- The clip keeps a gripper's finger pin from dropping out, should its tight fit in the links loosen.
- Pin: the groove is 4.0 mm in diameter and 3.6 mm wide. The pin is 4.8 mm in diameter directly above and below it.
- Link: its flat face lies 0.2 mm below the groove. The hole in it opens to 5.7 mm, and the link's end is 10.6 mm wide.
- Fitting: pushed on from the side by hand, and taken off the same way for service.
- Load: the pin's own weight of about 2 g, and stray touches.
- Dry indoor use.
- 400 a year.

A ring open at one side can be printed flat in PETG, so that it springs along its layers. It is 3.4 mm high, 0.2 mm less than the groove. At 7.8 mm outside it covers the link's 5.7 mm hole and stays within the link's end.

The mouth is 3.4 mm wide, so the ring must open by 0.6 mm to pass the 4.0 mm groove. A flare leads it on. Only two short jaws beside the mouth follow the pin, with a 4.1 mm bore. Behind them the inside is relieved, which frees the rest of the ring to bend.

That wall is 1.4 mm at the back, where bending is greatest, and thins to 1.1 mm at the sides, so the strain spreads. I expect a few newtons to slide it off, which is still to be tested.

The part in CadQuery (millimetres):

```python
"""Clip."""

from math import cos, radians, sin
import cadquery as cq

CLIP_D, CLIP_BORE, CLIP_T, CLIP_MOUTH = 7.8, 4.1, 3.4, 3.4
CLIP_BACK_T, CLIP_SIDE_T, CLIP_JAW_ANGLE, CLIP_RELIEF_R = 1.4, 1.1, 76.0, 0.4

back_x, back_r = CLIP_BACK_T - CLIP_SIDE_T, CLIP_D / 2 - CLIP_SIDE_T
end_x = back_x + back_r * cos(radians(CLIP_JAW_ANGLE))
end_y = back_r * sin(radians(CLIP_JAW_ANGLE))
relief = (
    cq.Workplane("XY")
    .lineTo(end_x, end_y)
    .threePointArc((back_x - back_r, 0), (end_x, -end_y))
    .close()
    .extrude(CLIP_T)
    .edges("|Z")
    .edges(">X")
    .fillet(CLIP_RELIEF_R)
)

throat, flare = CLIP_BORE / 2 - 0.4, CLIP_MOUTH / 2 + 0.8
mouth = [(0, CLIP_MOUTH / 2), (throat, CLIP_MOUTH / 2), (CLIP_D / 2, flare)]
opening = (
    cq.Workplane("XY")
    .polyline([(x, -y) for x, y in mouth] + mouth[::-1])
    .close()
    .extrude(CLIP_T)
)

clip = (
    cq.Workplane("XY")
    .circle(CLIP_D / 2)
    .circle(CLIP_BORE / 2)
    .extrude(CLIP_T)
    .cut(opening)
    .cut(relief)
)

result = clip
```
